- Backbone of a linear axis: carries the guides, encloses a toothed belt, bolts to a machine. 300 a year.
- Datum: centre plane x 0, mounting face y 0, drive end z 0, far end z 2,615 (mm).
- Machine: M8 square nuts at x ±52.5, along the length; M5 square nuts in both sides at y 24.
- Rails 20 wide at x ±35, y 42, seats parallel within 0.02; M5 screws every 60 into steel bars 12 x 6.
- Belt 50 wide, runs at y 14 and 96.
- Carriage: 116 wide at y 72 to 86; two walls leave it outward, to x ±38.
- Sealing strip 96 wide at y 117, on magnets 5 x 2 at x ±44.75.
- End pieces: M8 at (±51, 18) and (±57, 106), 6 mm dowels at (±61, 40).
- Idler, 90 diameter, in a fork 78 x 44, at y 55, z 2,529.
- Sensor nuts 8 x 3 at y 92; a sensor lead, 3 thick, in a 7 mm slot with a snap-in cover at y 76. Grease needle from the -x side at y 66, mid-length.
- Loads: 1,960 N on the carriage, 4,900 N belt pull.

The section is constant and full of slots, and 300 bodies use 785 m a year, so I extrude it in 6063-T6 and anodise it.

- A web at y 42 carries the rails and closes off the return belt below.
- The mounting face is two pads, 1 mm proud of a 45 mm middle band, so only they are skimmed. Rail seats and one 3 x 2.5 mm shoulder are then cut in a single set-up on them. The first rail lies against the shoulder.
- The opening is 80 mm wide: the walls pass, and the strip laps each edge by 8 mm.
- T-slots hold the nuts and stop the square ones turning. Windows 20 mm wide at both ends let the square nuts in.
- Four screw ports run the whole length. A 3.2 mm slit joins each to a chamber, so it needs no core of its own in the die. The ends are tapped M8, 22 deep.
- At the far end the web is milled away, 79 wide and 138 long, for the idler.

The model, in FreeCAD:

```python
"""Body."""

import math
import FreeCAD as App
import Part
from FreeCAD import Vector


def pair(a, b):
    return [(-a, b), (a, b)]


CORE = {3: 2.5, 4: 3.3, 5: 4.2, 6: 5.0, 8: 6.8, 10: 8.5}
LEAD = 0.5  # lead-in chamfer on reamed holes
DOWEL, DOWEL_LENGTH = 6, 20

WIDTH, BODY_HEIGHT, BODY_LENGTH = 140, 118, 2615
PAD, BAND, EDGE = 1, 45, 2  # the mounting pads stand proud of a middle band and of the end pieces; corner chamfer
AXIS_Y = 55
HALF = WIDTH / 2
BASE_SLOT_X, BASE_SLOT = 52.5, (8.5, 4, 13.6, 11)  # keeps M8 square nuts DIN 557 (13 across flats) from turning: mouth, lip, width, depth
NUT_SLOT_Y, NUT_SLOT = 24, (5.5, 2.5, 8.5, 7)  # likewise M5 square nuts DIN 562 (8 across flats)
CABLE_SLOT_Y, CABLE_SLOT = 76, (7, 2, 11, 7)
SENSOR_SLOT_Y, SENSOR_SLOT = 92, (4.5, 2, 8.6, 6)
WINDOW, WINDOW_RADIUS = (20, 30), 3.5  # the nuts enter here, at both ends
BASE_WINDOW_DEPTH, SIDE_WINDOW_DEPTH = 11.5, 7.5
SHOULDER, DIE_RADIUS = 6, 0.5  # chamfer toward the carriage; least radius of the die
OPENING, STRIP_RECESS, STRIP_Y, LIP_Y = 80, 98, 117, 112
MAGNET_X = 44.75
MAGNET_GROOVE = (5.5, 2.3)
RAIL_X, RAIL_Y, RAIL_SLOT, RAIL_STOP = 35, 42, (6, 5, 12.6, 12), (3, 2.5)
ROOM = [(0, RAIL_Y), (54, RAIL_Y), (65, 51), (65, 64), (60, 68), (60, 98.5), (53, 98.5), (49.5, 102), (49.5, LIP_Y), (0, LIP_Y)]
RETURN_ROOM = [(0, 5), (39.5, 5), (39.5, 14), (43.5, 14), (43.5, 27), (25.5, 27), (25.5, 37), (0, 37)]
SIDE_ROOM = [(45, 30.5), (48, 25.5), (59.5, 25.5), (59.5, 32), (54.5, 37), (45, 37)]
LOW_PORT, HIGH_PORT, PORT_SLIT = (51, 18), (57, 106), 3.2  # screw ports for M8
PORTS, BODY_DOWELS = pair(*LOW_PORT) + pair(*HIGH_PORT), pair(61, 40)
PORT_THREAD, PORT_THREAD_DEPTH = 8, 22
IDLER_ROOM, IDLER_ROOM_RADIUS, IDLER_ROOM_FLOOR = (79, 138), 10.5, 26  # the web is cut away round the idler
RAIL_SECTION = [(10, 0), (10, 4.5), (7, 7.5), (7, 10.5), (10, 13), (10, 15.5), (8, 17.5)]  # size 20 profile rail, ISO 12090
NIPPLE_HEIGHT = 24
GREASE_HOLE, GREASE_HOLE_DEPTH = 6, 11  # each nipple is driven here to meet a needle nozzle


# A path is a list of corners [point] and arcs [start, middle, end].

def corners(points):
    return [[Vector(x, y, 0)] for x, y in points]


def flipped(path):
    """The path on the other side of the middle plane, walked the other way."""
    return [[Vector(-p.x, p.y, 0) for p in item[::-1]] for item in path[::-1]]


def placed(path, x, y, turn):
    place = App.Placement(Vector(x, y, 0), App.Rotation(Vector(0, 0, 1), turn))
    return [[place.multVec(p) for p in item] for item in path]


def t_slot(mouth, lip, width, depth):
    half = [(mouth / 2, 0), (mouth / 2, lip), (width / 2, lip), (width / 2, depth)]
    return corners([(-x, y) for x, y in half] + half[::-1])


def screw_port(reach):
    """A screw port round the origin, with a slit that opens at y = reach."""
    a, r, core = PORT_SLIT / 2, DIE_RADIUS, CORE[8] / 2
    centre = Vector(a + r, math.sqrt((core + r) ** 2 - (a + r) ** 2), 0)
    start = Vector(a, centre.y, 0)
    end = centre * (core / (core + r))
    middle = centre + ((start - centre) + (end - centre)).normalize() * r
    side = [[start, middle, end]]
    bottom = [[end, Vector(0, -core, 0), Vector(-end.x, end.y, 0)]]
    return corners([(a, reach)]) + side + bottom + flipped(side) + corners([(-a, reach)])


def is_sharp(p):
    """The mounting pads, the rails' seats and their shoulder keep sharp corners."""
    return (p.y < 0.01
            or RAIL_Y - 0.01 < p.y < RAIL_Y + RAIL_STOP[1] + 0.01 and abs(p.x) < RAIL_X + RAIL_SECTION[0][0] + 0.01
            or math.hypot(abs(p.x) - BAND / 2, p.y - PAD) < 0.01)


def outline(path):
    """A closed wire along the path, with its corners rounded to the die radius."""
    bends = []
    for i, item in enumerate(path):
        p = item[0]
        if len(item) == 3 or is_sharp(p):
            bends.append(item)
            continue
        back = (path[i - 1][-1] - p).normalize()
        ahead = (path[(i + 1) % len(path)][0] - p).normalize()
        half_angle = back.getAngle(ahead) / 2
        reach = DIE_RADIUS / math.tan(half_angle)
        inward = (back + ahead).normalize()
        bends.append([p + back * reach, p + inward * (DIE_RADIUS / math.sin(half_angle) - DIE_RADIUS), p + ahead * reach])
    edges = []
    for i, bend in enumerate(bends):
        start = bends[i - 1][-1]
        if start.distanceToPoint(bend[0]) > 1e-6:
            edges.append(Part.LineSegment(start, bend[0]).toShape())
        if len(bend) == 3:
            edges.append(Part.Arc(*bend).toShape())
    return Part.Wire(edges)


def body_profile():
    half = corners([(BAND / 2, PAD), (BAND / 2, 0)])
    half += placed(t_slot(*BASE_SLOT), BASE_SLOT_X, 0, 0)
    half += corners([(HALF - EDGE, 0), (HALF, EDGE)])
    for y, sizes in ((NUT_SLOT_Y, NUT_SLOT), (CABLE_SLOT_Y, CABLE_SLOT), (SENSOR_SLOT_Y, SENSOR_SLOT)):
        half += placed(t_slot(*sizes), HALF, y, 90)
    groove, groove_depth = MAGNET_GROOVE
    half += corners([(HALF, BODY_HEIGHT - SHOULDER), (HALF - SHOULDER, BODY_HEIGHT),
                     (STRIP_RECESS / 2, BODY_HEIGHT), (STRIP_RECESS / 2, STRIP_Y),
                     (MAGNET_X + groove / 2, STRIP_Y), (MAGNET_X + groove / 2, STRIP_Y - groove_depth),
                     (MAGNET_X - groove / 2, STRIP_Y - groove_depth), (MAGNET_X - groove / 2, STRIP_Y),
                     (OPENING / 2, STRIP_Y), (OPENING / 2, LIP_Y), ROOM[8]])
    half += placed(screw_port(HIGH_PORT[0] - ROOM[8][0]), *HIGH_PORT, 90)
    half += corners(ROOM[7:0:-1])
    rail_slot = placed(t_slot(*RAIL_SLOT), RAIL_X, RAIL_Y, 180)
    x = RAIL_X + RAIL_SECTION[0][0]  # the reference rail lies against this shoulder
    stop = corners([(x + RAIL_STOP[0], RAIL_Y), (x + RAIL_STOP[0], RAIL_Y + RAIL_STOP[1]),
                    (x, RAIL_Y + RAIL_STOP[1]), (x, RAIL_Y)])
    outside = half + stop + rail_slot + flipped(half + rail_slot)

    return_room = corners(RETURN_ROOM[1:-1])
    side_room = (corners(SIDE_ROOM[:1:-1])
                 + placed(screw_port(SIDE_ROOM[1][1] - LOW_PORT[1]), *LOW_PORT, 0)
                 + corners(SIDE_ROOM[1::-1]))
    paths = [outside, return_room + flipped(return_room), side_room, flipped(side_room)]
    return Part.makeFace([outline(path) for path in paths], "Part::FaceMakerBullseye")


def window(width, length, radius, depth, place, turn=0):
    """A pocket that is open at one end: it reaches length in from that end."""
    box = Part.makeBox(width, depth, 2 * length, Vector(-width / 2, 0, -length))
    pocket = box.makeFillet(radius, [e for e in box.Edges if e.BoundBox.YLength > depth / 2])
    placement = App.Placement(place, App.Rotation(Vector(0, 0, 1), turn))
    return pocket.transformed(placement.toMatrix())


body = body_profile().extrude(Vector(0, 0, BODY_LENGTH))

windows = []
for z in (0, BODY_LENGTH):
    for k in (-1, 1):
        windows.append(window(*WINDOW, WINDOW_RADIUS, BASE_WINDOW_DEPTH, Vector(k * BASE_SLOT_X, 0, z)))
        windows.append(window(*WINDOW, WINDOW_RADIUS, SIDE_WINDOW_DEPTH, Vector(k * HALF, NUT_SLOT_Y, z), k * 90))
windows.append(window(*IDLER_ROOM, IDLER_ROOM_RADIUS, AXIS_Y - IDLER_ROOM_FLOOR, Vector(0, IDLER_ROOM_FLOOR, BODY_LENGTH)))
body = body.cut(windows)

holes = []
for z, way in ((0, Vector(0, 0, 1)), (BODY_LENGTH, Vector(0, 0, -1))):
    for x, y in PORTS:
        holes.append(Part.makeCylinder(PORT_THREAD / 2, PORT_THREAD_DEPTH, Vector(x, y, z), way))
    for x, y in BODY_DOWELS:
        mouth = Vector(x, y, z)
        holes.append(Part.makeCylinder(DOWEL / 2, DOWEL_LENGTH / 2, mouth, way))
        holes.append(Part.makeCylinder((DOWEL - 0.2) / 2, DOWEL_LENGTH / 2 + 0.5, mouth, way))
        holes.append(Part.makeCone(DOWEL / 2 + LEAD, DOWEL / 2, LEAD, mouth, way))
holes.append(Part.makeCylinder(GREASE_HOLE / 2, GREASE_HOLE_DEPTH,
                               Vector(-HALF, RAIL_Y + NIPPLE_HEIGHT, BODY_LENGTH / 2), Vector(1, 0, 0)))
body = body.cut(holes)

result = body
Part.show(result)
```
